On a small belt-driven axle, the toothed pulley is open at its outboard end, and something must stop the belt from walking off there. The pulley's end face, the datum, is 39.9 mm in diameter; the belt's back runs at 42 mm diameter. Three M2 screws come through the pulley on a 24 mm circle, equally spaced, and reach 2.4 mm past that face. The 6 mm axle passes through the middle, and a fixed bearing block stands 4.4 mm from the face. The belt pulls with up to 20 N, and only a small part of that pushes sideways. It turns at 28 rpm indoors; 400 are needed a year.

A plain disc does this job. It is turned from 6061 aluminium bar, and its three holes are drilled and tapped M2 in a jig.

The diameter is 45 mm, so the rim stands 1.5 mm above the belt's back all round. At 3 mm thick, the disc gives the screws their full 2.4 mm, six turns of thread, without letting them come out toward the bearing block. It also leaves 1.4 mm of running room to that block.

The bore is 6.5 mm on the 6 mm axle. The pulley is already centred on the axle and the screws locate the disc, so a close bore here would only fight them. Both rims have 0.3 mm chamfers, so that the belt's edge meets no sharp corner.

The model, in FreeCAD:

```python
"""Axle pulley flange."""

import FreeCAD as App
import Part
from FreeCAD import Vector

AXLE_D = 5  # in its bearings; the axle is 6 mm where it passes through the disc
AXLE_FLANGE = (45, 3)  # diameter, length
edge = 0.3

hole = 2
bore = AXLE_D + 1.5

d, length = AXLE_FLANGE

# both ends are chamfered
disc = Part.makeCylinder(d / 2, length)
rims = [e for e in disc.Edges if isinstance(e.Curve, Part.Circle)]
disc = disc.makeChamfer(edge, rims)

holes = [Part.makeCylinder(bore / 2, length + 2, Vector(0, 0, -1))]
for angle in (60, 180, 300):
    pin = Part.makeCylinder(hole / 2, length + 2, Vector(24 / 2, 0, -1))
    pin.rotate(Vector(0, 0, 0), Vector(0, 0, 1), angle)
    holes.append(pin)
disc = disc.cut(holes)

result = disc
Part.show(result)
```
